Each wheel of a 150 g combat robot has a small gearmotor that must be held down on its bed and kept from sliding inward; ten holders are needed a year. Measure heights from the body's 1.3 mm floor, and distances inward from the gearbox's outer face, which stands against a lip. The gearbox is 12 wide, 10 high and 9 long. Behind it comes a 15 mm can, 12 mm round with flats 10 mm apart. Both rest on a bed 7.6 mm wide and 1.2 mm high. The side wall's inner face lies at 4.1 mm. Two 2.2 mm holes pass through the floor at 14.7 mm, 9.9 mm to each side of the shaft line, and a battery begins 13.7 mm to one side. A strike throws motor and wheel about with 27 N, along the shaft or across it.

A saddle over the motor does both jobs. Its roof bears on the upper flat while its feet stay 0.3 mm above the floor, so tightening the screws really clamps the motor.

The bore follows the round can, then opens to a square for the gearbox. The step between them catches the gearbox's two upper corners, about 6 mm² in all, so 27 N presses with 4.5 MPa. It leaves 0.1 mm of end float.

M2 x 6 screws come up through the floor into lock nuts. The nuts sit in 4.1 mm hexagon pockets on 1.6 mm of plastic, low enough for each screw to pass the nylon ring and still end inside its pocket.

It is printed in ABS on its inner end. The layers then stand upright and the screws pull along them, not across. The walls beside the motor are 1.6 mm.

The model, in FreeCAD:

```python
"""Motor bracket. z = 0 is under its feet; y runs outward from its inner end. Its step holds the gearbox against the tub's lip."""

import math

import FreeCAD as App
import Part
from FreeCAD import Vector

WHEEL_D = 32
WHEEL_FACE = 46.4
SHAFT_PROUD = 0.2
AXLE_Z = WHEEL_D / 2
TUB_Z = 8.5
FLOOR = 1.3
FLOOR_Z = TUB_Z + FLOOR
M2_CLEAR = 2.2
NUT_AF = 4
N20_W = 12
N20_H = 10
N20_GEARS = 9
SHAFT_L = 10
GEARBOX_Y = WHEEL_FACE + SHAFT_PROUD - SHAFT_L
BRACKET_L, BRACKET_WALL, BRACKET_PLAY, BRACKET_R, BRACKET_Y = 13.5, 1.6, 0.2, 3, 18.7
EAR_X, EAR_W, EAR_H, EAR_R, NUT_PLAY, NUT_SEAT = 9.9, 6.4, 4.5, 1, 0.1, 1.6  # the nuts sit deep: the screws pass their nylon rings and end inside the pockets
BRACKET_NIP, END_FLOAT = 0.3, 0.1  # the feet stand clear of the floor, so that the screws clamp the motor on its bed
BRACKET_Z = FLOOR_Z + BRACKET_NIP

inside, roof = N20_W + 2 * BRACKET_PLAY, AXLE_Z + N20_H / 2 - BRACKET_Z
step_y = GEARBOX_Y - N20_GEARS - END_FLOAT - BRACKET_Y

width = inside + 2 * BRACKET_WALL
bracket = Part.makeBox(width, BRACKET_L, roof + BRACKET_WALL, Vector(-width / 2, 0, 0))
top_edges = [e for e in bracket.Edges if e.CenterOfMass.z > roof and e.BoundBox.YLength > BRACKET_L / 2]
bracket = bracket.makeFillet(BRACKET_R, top_edges)

ears = Part.makeBox(2 * EAR_X + EAR_W, EAR_W, EAR_H, Vector(-EAR_X - EAR_W / 2, 0, 0))
ears = ears.makeFillet(EAR_R, [e for e in ears.Edges if e.BoundBox.ZLength > EAR_H / 2])
bracket = bracket.fuse(ears).removeSplitter()

# saddle over the N20's can: 12 mm round, 10 over the flats
r, axle = inside / 2, AXLE_Z - BRACKET_Z
angle = math.asin(N20_H / 2 / r)
flat_x = r * math.cos(angle)
mid_x, mid_z = r * math.cos(angle / 2), axle + r * math.sin(angle / 2)
saddle = Part.Wire([
    Part.LineSegment(Vector(-r, 0, 0), Vector(r, 0, 0)).toShape(),
    Part.LineSegment(Vector(r, 0, 0), Vector(r, 0, axle)).toShape(),
    Part.Arc(Vector(r, 0, axle), Vector(mid_x, 0, mid_z), Vector(flat_x, 0, roof)).toShape(),
    Part.LineSegment(Vector(flat_x, 0, roof), Vector(-flat_x, 0, roof)).toShape(),
    Part.Arc(Vector(-flat_x, 0, roof), Vector(-mid_x, 0, mid_z), Vector(-r, 0, axle)).toShape(),
    Part.LineSegment(Vector(-r, 0, axle), Vector(-r, 0, 0)).toShape(),
])
bracket = bracket.cut(Part.Face(saddle).extrude(Vector(0, BRACKET_L, 0)))

# room for the gearbox
bracket = bracket.cut(Part.makeBox(inside, BRACKET_L, roof, Vector(-inside / 2, step_y, 0)))

nut_r = (NUT_AF + NUT_PLAY) / 2 / math.cos(math.radians(30))
for x in (-EAR_X, EAR_X):
    corners = []
    for i in range(6):
        a = math.radians(30 + 60 * i)
        corners.append(Vector(x + nut_r * math.cos(a), EAR_W / 2 + nut_r * math.sin(a), EAR_H))
    nut = Part.Face(Part.makePolygon(corners + corners[:1]))
    bracket = bracket.cut(nut.extrude(Vector(0, 0, NUT_SEAT - EAR_H)))
    bracket = bracket.cut(Part.makeCylinder(M2_CLEAR / 2, EAR_H, Vector(x, EAR_W / 2, 0)))

result = bracket.removeSplitter()
Part.show(result)
```
